Design the working tool of a laboratory disperser: it shears pigment lumps apart at its rim and keeps the whole batch turning over.

It runs at up to 6,000 rpm, clockwise seen from above, and the rim must then reach 18 to 25 m/s. The smallest can is 100 mm across. The motor gives 0.55 kW and at most 1.9 N m.

It fits on the lower end of a shaft: a 14 mm shoulder, then a spigot 9.96 mm in diameter and 1.3 mm long, with two flats 8.46 mm apart. An M6 screw with an 18 mm washer closes it from below and must clamp the disc, not the spigot.

Water, ethanol, paint solvents and a 121 °C autoclave all have to leave it unharmed. It gets swapped and cleaned daily. Yearly need: 400.

At 6,000 rpm, 18 m/s needs at least 57.3 mm. I choose 60 mm over the tooth corners, which gives 18.9 m/s. Power climbs with about the fifth power of diameter, so going larger would soon overload the motor, and 60 mm leaves 20 mm all round in the smallest can.

It is one piece of 1.52 mm 304 sheet, lasered and bent, with no joint to trap paint. Twelve teeth, each 9 mm wide, bend 80 degrees alternately up and down, so liquid is thrown outward on both faces. Gaps between them let each bend alone, round a radius of one thickness.

The teeth stand about 13 degrees aslant, so that they push liquid outward when the disc turns clockwise seen from above. But the hole also lets the disc go on upside down, and then they push inward. So its top face has an etched arrow, 10 mm long, that points clockwise, and the disc goes on with the arrow up. The arrow lies 14 to 18 mm from the axis and the washer reaches only 9 mm, so on a disc put on upside down it shows beside the washer. It is etched before balancing and polishing, 0.1 mm deep: enough to outlast the polishing, and shallow enough to wipe clean.

Spinning pulls each 0.8 g tooth with 9 N, about 10 MPa in its bend.

The hole is 10 mm with flats 8.5 mm apart, broached. The sheet is 0.2 mm thicker than the spigot is long, so the washer grips it. Balancing and polishing finish it.

CAD program (FreeCAD, mm):

```python
"""Disc. Its lower face is at z = 0; the shaft's shoulder seats on its top face, at z = DISC_T."""

import FreeCAD as App
import Part
from FreeCAD import Vector
from math import cos, radians, sin, tan

SPIGOT_D = 10
SPIGOT_FLATS = 8.5
DISC_T = 1.52
DISC_CORE_D = 46
DISC_TEETH = 12
TOOTH_AT, TOOTH_FROM, TOOTH_TO, TOOTH_L, TOOTH_BEND = 26, 2, 11, 7.5, 80
ARROW_AT, ARROW_L, ARROW_W, ARROW_LINE, ARROW_DEPTH = 16, 10, 4, 1.5, 0.1


def polar(r, angle):
    return r * cos(radians(angle)), r * sin(radians(angle))


def strip(points, thickness, radius):
    """Section of a bent strip, from its centre line and inside radius."""
    start, corner, end = points
    u = (corner - start).normalize()
    v = (end - corner).normalize()
    half_bend = u.getAngle(v) / 2
    middle = radius + thickness / 2
    reach = middle * tan(half_bend)
    inward = (v - u).normalize()
    centre = corner + inward * (middle / cos(half_bend))

    # directions from the bend's centre to its two ends
    m = (corner - u * reach - centre).normalize()
    n = (corner + v * reach - centre).normalize()

    inner, outer = [
        (
            start + m * (r - middle),
            centre + m * r,
            centre - inward * r,
            centre + n * r,
            end + n * (r - middle),
        )
        for r in (radius, radius + thickness)
    ]
    return Part.Face(Part.Wire([
        Part.makeLine(inner[0], inner[1]),
        Part.Arc(inner[1], inner[2], inner[3]).toShape(),
        Part.makeLine(inner[3], inner[4]),
        Part.makeLine(inner[4], outer[4]),
        Part.makeLine(outer[4], outer[3]),
        Part.Arc(outer[3], outer[2], outer[1]).toShape(),
        Part.makeLine(outer[1], outer[0]),
        Part.makeLine(outer[0], inner[0]),
    ]))


def tooth_line(side):
    out, rise = polar(TOOTH_L, side * TOOTH_BEND)
    return [
        Vector(TOOTH_AT / 2, TOOTH_FROM, DISC_T / 2),
        Vector(TOOTH_AT, TOOTH_FROM, DISC_T / 2),
        Vector(TOOTH_AT + out, TOOTH_FROM, DISC_T / 2 + rise),
    ]


disc = Part.makeCylinder(DISC_CORE_D / 2, DISC_T)
teeth = []
for k in range(DISC_TEETH):
    tooth = strip(tooth_line((-1) ** k), DISC_T, DISC_T).extrude(Vector(0, TOOTH_TO - TOOTH_FROM, 0))
    tooth.rotate(Vector(0, 0, 0), Vector(0, 0, 1), k * 360 / DISC_TEETH)
    teeth.append(tooth)
disc = disc.multiFuse(teeth).removeSplitter()

spigot = Part.makeCylinder(SPIGOT_D / 2, DISC_T).common(
    Part.makeBox(SPIGOT_D, SPIGOT_FLATS, DISC_T, Vector(-SPIGOT_D / 2, -SPIGOT_FLATS / 2, 0))
)
disc = disc.cut(spigot)

# arrow etched in the top face, clear of the washer; it points clockwise seen from above
tail, neck, tip = -ARROW_L / 2, ARROW_L / 2 - ARROW_W, ARROW_L / 2
arrow = Part.makePolygon([
    Vector(x, ARROW_AT + y, DISC_T - ARROW_DEPTH)
    for x, y in (
        (tail, -ARROW_LINE / 2),
        (neck, -ARROW_LINE / 2),
        (neck, -ARROW_W / 2),
        (tip, 0),
        (neck, ARROW_W / 2),
        (neck, ARROW_LINE / 2),
        (tail, ARROW_LINE / 2),
        (tail, -ARROW_LINE / 2),
    )
])
disc = disc.cut(Part.Face(arrow).extrude(Vector(0, 0, ARROW_DEPTH)))

result = disc
Part.show(result)
```
